- The plate that ties a joint drive's bearing cheeks to the limb frame below.
- Datum: under the middle of the pulley, on the top face; x outward, y fore and aft.
- On top: two cheeks, 10 mm thick and 26 mm wide, at x = ±16 mm. Each has M4 threads at y = ±7.5 mm, a 3 mm dowel at y = 0, and a foot 2 mm below the datum.
- Below: two 10 mm carbon tubes, bonded, at (−38, ±36); an M6 adjuster rod at (−38, 0); a 9.5 mm stick with an M5 thread at (28, 0).
- Belt clamps, 27 to 27.5 mm wide, slide up and down at (0, ±22.3). They must be guided and unable to lean out.
- A cover takes M3 screws at the ends of the tube line, y = ±48.3; a cap takes two at x = 35, y = ±8.
- Load: 610 N down on each cheek, carried by tubes and stick. 20 a year.

The base is a short beam: the cheeks push down between the tubes and the stick. I mill it from 6061, 14 mm thick. That gives the tubes 10 mm deep seats.

The clamps run in two round forks of 14.25 mm radius. Each fork is cut off at y = 29 mm, so its mouth is about 26 mm wide and a clamp of 27 mm or more can't come out. Bevels lead the clamps in, which enter from above. The cheeks' slots run on across the forks' arms, 2 mm deep, and would cut an upper bevel of 1 mm away there, so that a sharp edge met the clamps where they are widest. So the upper bevel is 3 mm, and the slots leave 1 mm of it on the arms. Between the forks a 16 mm web is left, which the bevels narrow to 10 mm at the top face. The base is bent hardest at the inner cheek's screw holes, where the tubes' 515 N gives 11.3 N·m on 14 × 12 mm, or 34 MPa.

Pressed dowels place the cheeks. Their slots are 10.2 mm wide and only lead them in. The cover's M3 holes run through to the tube seats, so they are plain through-threads.

The model, in CadQuery:

```python
"""Head base. Here z = 0 is the underside; the brief's datum, on the top face, is at z = 14."""

import math
import cadquery as cq

PITCH = {2: 0.4, 3: 0.5, 4: 0.7, 5: 0.8, 6: 1, 8: 1.25}
CORE = {2: 1.6, 3: 2.5, 4: 3.3, 5: 4.2, 6: 5, 8: 6.8}
CLEAR = {2: 2.4, 3: 3.4, 4: 4.5, 5: 5.5, 6: 6.6, 8: 8.5}
CAP_THREAD = 9
LEAD_IN = 0.5
PRESS = 0.02
STRUT_X = -38
STRUT_Y = 36
STRUT_SEAT = 10.1  # bond line for epoxy
CHEEK_X = 11
CHEEK_T = 10
CHEEK_HALF = 13
CHEEK_SCREW = 7.5
CHEEK_SINK = 2
CHEEK_PIN = 3
CHEEK_PLAY = 0.2
BASE_T = 14
BASE_OUT = 35
BASE_BAR = 16
FRAME_HALF = 48.3
STRUT_DEPTH = 10
FORK_R, FORK_WALL, FORK_REACH, FORK_LEAD_IN = 14.25, 4, 29, 1  # the forks keep the clamps in line
STICK_X = 28
STICK_SEAT = 9.6
STICK_SINK = 2
TEETH = 28
BELT_PITCH = 5
PULLEY_R = TEETH * BELT_PITCH / (2 * math.pi)  # pitch radius
CAP_SCREW = 8
HIGH = (True, True, False)


def mouths(points, plane="XY", origin=(0, 0, 0)):
    """Hole mouths at the points, on a plane that looks into the part."""
    return cq.Workplane(plane, origin=origin).pushPoints(points)


def drill_depth(d, depth):
    """Full-diameter depth of the core hole under a blind thread."""
    return depth + 3 * PITCH[d]


def drilled(at, d, depth):
    return at.circle(d / 2).extrude(depth)


def pointed(at, d, depth):
    tip = cq.Solid.makeCone(d / 2, 0, 0.3 * d, cq.Vector(0, 0, depth))
    return at.eachpoint(lambda loc: tip.moved(loc), True)


def coned(at, d, across):
    cone = cq.Solid.makeCone(across / 2, d / 2, (across - d) / 2)
    return at.eachpoint(lambda loc: cone.moved(loc), True)


def corners(body, keep):
    return body.edges("|Z").filter(lambda e: keep(e.Center().x, e.Center().y))


STRUTS = [(STRUT_X, s * STRUT_Y) for s in (-1, 1)]
ANCHORS = [(0, s * PULLEY_R) for s in (-1, 1)]
BASE_SCREWS = [(a * (CHEEK_X + CHEEK_T / 2), b * CHEEK_SCREW) for a in (-1, 1) for b in (-1, 1)]
BASE_DOWELS = [(a * (CHEEK_X + CHEEK_T / 2), 0) for a in (-1, 1)]
CAP_TAPS = [(0, s * CAP_SCREW) for s in (-1, 1)]
CHEEK_SLOT = CHEEK_T + CHEEK_PLAY


def base_plate():
    plate = (
        mouths(ANCHORS)
        .circle(FORK_R + FORK_WALL)
        .extrude(BASE_T)
        .intersect(cq.Workplane("XY").box(2 * BASE_OUT, 2 * FORK_REACH, BASE_T, centered=HIGH))
    )
    bar = cq.Workplane("XY", origin=(STRUT_X, 0, 0)).box(BASE_BAR, 2 * FRAME_HALF, BASE_T, centered=HIGH)
    tongue = cq.Workplane("XY", origin=(STRUT_X, 0, 0)).box(
        BASE_OUT - STRUT_X, 2 * CHEEK_HALF, BASE_T, centered=(False, True, False)
    )
    plate = plate.union(bar).union(tongue)
    plate = corners(plate, lambda x, y: x < BASE_OUT - 1 and abs(abs(y) - CHEEK_HALF) < 0.1).fillet(4)
    plate = corners(plate, lambda x, y: x > BASE_OUT - 1 or abs(y) > STRUT_Y).fillet(2)
    plate = plate.cut(drilled(mouths(ANCHORS), 2 * FORK_R, BASE_T))
    return corners(plate, lambda x, y: abs(abs(y) - FORK_REACH) < 0.1).fillet(1)


base = base_plate()
base = base.cut(
    mouths(BASE_DOWELS, origin=(0, 0, BASE_T - CHEEK_SINK)).rect(CHEEK_SLOT, 2 * FORK_REACH).extrude(CHEEK_SINK)
)

# the upper bevel reaches below the cheeks' slots
top = cq.Plane(origin=(0, 0, BASE_T), xDir=(1, 0, 0), normal=(0, 0, -1))
base = base.cut(coned(mouths(ANCHORS), 2 * FORK_R, 2 * (FORK_R + FORK_LEAD_IN)))
base = base.cut(
    coned(cq.Workplane(top).pushPoints(ANCHORS), 2 * FORK_R, 2 * (FORK_R + CHEEK_SINK + FORK_LEAD_IN))
)

# seats and through holes from the underside
for points, d, depth in ((STRUTS, STRUT_SEAT, STRUT_DEPTH), ([(STICK_X, 0)], STICK_SEAT, STICK_SINK)):
    base = base.cut(drilled(mouths(points), d, depth))
    base = base.cut(coned(mouths(points), d, d + 2 * LEAD_IN))
for points, d in (
    ([(STRUT_X, 0)], 6),
    ([(STICK_X, 0)], CLEAR[5]),
    (BASE_SCREWS, CLEAR[4]),
    (BASE_DOWELS, CHEEK_PIN - PRESS),
):
    base = base.cut(drilled(mouths(points), d, BASE_T))

# blind threads for the cap
cap_face = (BASE_OUT, 0, BASE_T / 2)
core_depth = drill_depth(3, CAP_THREAD)
base = base.cut(drilled(mouths(CAP_TAPS, "ZY", cap_face), 3, CAP_THREAD))
base = base.cut(drilled(mouths(CAP_TAPS, "ZY", cap_face), CORE[3], core_depth))
base = base.cut(pointed(mouths(CAP_TAPS, "ZY", cap_face), CORE[3], core_depth))

# The cover's screws go into both ends of the inner bar, and their holes run through to the tube seats.
for side in (-1, 1):
    base = base.cut(
        cq.Workplane("XZ", origin=(STRUT_X, side * STRUT_Y, BASE_T / 2))
        .circle(3 / 2)
        .extrude(-side * (FRAME_HALF - STRUT_Y))
    )

result = base
```
